Laser scanners on a mobile robot hang in a thin floor plate that must stay level when the covers around it are hit. These parts hold that floor plate above the chassis.
- Datum: the chassis plate's top. That plate is 8 mm thick, with a 6.6 mm hole under each part.
- The floor plate's underside is at 165 mm. It is 3 mm thick and has a 4.5 mm hole, countersunk from above, on the same axis.
- Four of these parts carry each half of the floor, about 8 kg with its scanners.
- A hand leaning on the floor plate may push one part sideways with 100 N at the top; it should move less than 0.5 mm.
- Dry workshop interior.
- Quantity: 960 a year.

Weight is no issue at 20 N a post; sideways stiffness is. A 20 mm round aluminium bar, 165 long and fixed at the foot, moves 100 × 165³ / (3 × 69,000 × 7,854) = 0.28 mm. A 10 mm bar would move sixteen times as much and tilt the scanner.

At 960 a year the post should need little work. Drawn 6061-T6 bar keeps its outside as it comes; the lathe only faces it to length, chamfers the ends and taps both. The foot has an M6 thread 15 deep, for a screw up through the chassis. The top has M4, 11 deep, for a countersunk screw that leaves the floor plate smooth.

The model, in FreeCAD:

```python
"""Scanner post."""

import FreeCAD as App
import Part
from FreeCAD import Vector

LEAD = 0.5  # lead-in chamfer
PITCH = {2.5: 0.45, 3: 0.5, 4: 0.7, 5: 0.8, 6: 1, 8: 1.25, 10: 1.5, 12: 1.75}
CORE = {2.5: 2.05, 3: 2.5, 4: 3.3, 5: 4.2, 6: 5, 8: 6.8, 10: 8.5, 12: 10.2}
SLOT_Z = 208
SLOT_FLOOR = 3
CHASSIS_Z = 40
SCANNER_POST = dict(d=20, top=(4, 11), foot=(6, 15))  # they carry the slot's floor and its scanner clear of the skirt
UP = Vector(0, 0, 1)
DOWN = Vector(0, 0, -1)


def drill(shape, d, top, depth, direction=DOWN):
    """A hole on the z axis, from the level top."""
    return shape.cut(Part.makeCylinder(d / 2, depth, Vector(0, 0, top), direction))


def core_depth(size, depth):
    """How deep the tap drill goes for a blind thread."""
    return depth + 2 * PITCH[size]


def tap(shape, size, top, depth, direction=DOWN):
    """A blind thread on the z axis, from the level top."""
    shape = drill(shape, size, top, depth, direction)
    return drill(shape, CORE[size], top, core_depth(size, depth), direction)


SCANNER_POST_LENGTH = SLOT_Z - SLOT_FLOOR - CHASSIS_Z

(top, top_depth), (foot, foot_depth) = SCANNER_POST["top"], SCANNER_POST["foot"]
post = Part.makeCylinder(SCANNER_POST["d"] / 2, SCANNER_POST_LENGTH)
post = post.makeChamfer(LEAD, [e for e in post.Edges if isinstance(e.Curve, Part.Circle)])
post = tap(post, top, SCANNER_POST_LENGTH, top_depth)
post = tap(post, foot, 0, foot_depth, UP)

result = post
Part.show(result)
```
